To clean the filter of our blast cabinet's dust collector, the user pushes a knob and something inside strikes the cartridge. I need that striker, from the knob to the filter.

It slides in a fixed steel guide with an 8 mm bore, 32 mm long. Take the guide's inner end as zero. The filter's side is 25 mm further in: pleated polyester with a band 6 mm wide round it, which is what we hit. The guide's inner end face is 14 mm in diameter and must stop the striker on its way back.

Outward, a return spring with a 9.8 mm bore stands from 32 to 77 mm, where it bears on the knob. The knob is tapped M6, 12 mm deep. It can be pushed in 23 mm before it hits the guide, and the filter may be dented by 2 mm at most. The spring force rises from 9 to 32 N. The inner end lives in fine dust. We need 3,000 a year.

The striker is a rod with a pad at one end and a thread at the other. It goes in from inside the collector, and the knob is screwed on from outside. Turned in one piece, it has no joint between pad and rod that knocking could loosen. Nothing is welded to it, so I choose free-cutting steel, zinc plated against rust.

The pad is 4 mm thick. It meets the filter after 25 − 4 = 21 mm, and the knob's 23 mm of travel then leaves a 2 mm knock. Its 19 mm diameter spreads the blow across the band and the pleats beside it. At rest the pad covers the guide's 14 mm end face, which keeps most dust out of the bore. A sharp rim could cut the pleats as it knocks and let dust through, so the rim that strikes the filter has a 1 mm radius. The rim toward the guide is rounded by 0.5 mm.

The rod is 7.9 mm in diameter, 0.1 less than the bore, and passes freely through the spring. At 77 mm it steps down to an M6 threaded end, 10 mm long with its relief. The knob tightens against this shoulder, which fixes the spring's length and the travel. It goes on with thread lock, since the knocking could loosen it and so deepen the dent.

The part in CadQuery (millimetres):

```python
"""Plunger. Its pad strikes the filter's middle band."""

import cadquery as cq
from math import copysign

RELIEF_DEPTH = 0.8
RELIEF_WIDTH = 2
PLUNGER_D = 8
PLUNGER_PAD = 4
PLUNGER_PAD_D = 19
PLUNGER_THREAD = dict(d=6, pitch=1, drill=5)
PLUNGER_SCREW = 10
BUSH_LENGTH = 32
PLUNGER_SPRING = dict(wire=1.1, outer=12, active_coils=10, free_length=54, fitted_length=45)
PLUNGER_SHOULDER = BUSH_LENGTH + PLUNGER_SPRING["fitted_length"]


def male(size, tip, shoulder):
    """The profile of an outside thread, from its chamfered tip to its relief at the shoulder."""
    r, root, on = size["d"] / 2, size["d"] / 2 - RELIEF_DEPTH * size["pitch"], copysign(size["pitch"], shoulder - tip)
    return [(root, tip), (r, tip + RELIEF_DEPTH * on), (r, shoulder - RELIEF_WIDTH * on), (root, shoulder - RELIEF_WIDTH * on), (root, shoulder)]


r, pad_r = PLUNGER_D / 2 - 0.05, PLUNGER_PAD_D / 2
tip = PLUNGER_SHOULDER + PLUNGER_SCREW
plunger = (
    cq.Workplane("XZ")
    .polyline([(0, tip), *male(PLUNGER_THREAD, tip, PLUNGER_SHOULDER), (r, PLUNGER_SHOULDER), (r, 0), (pad_r, 0), (pad_r, -PLUNGER_PAD), (0, -PLUNGER_PAD)])
    .close()
    .revolve(360, (0, 0, 0), (0, 1, 0))
    # the pad's upper rim
    .edges(cq.selectors.RadiusNthSelector(-1))
    .edges(">Z")
    .fillet(0.5)
    # the rim that strikes the filter, rounded to spare the pleats
    .edges(cq.selectors.RadiusNthSelector(-1))
    .edges("<Z")
    .fillet(1)
)

result = plunger
```
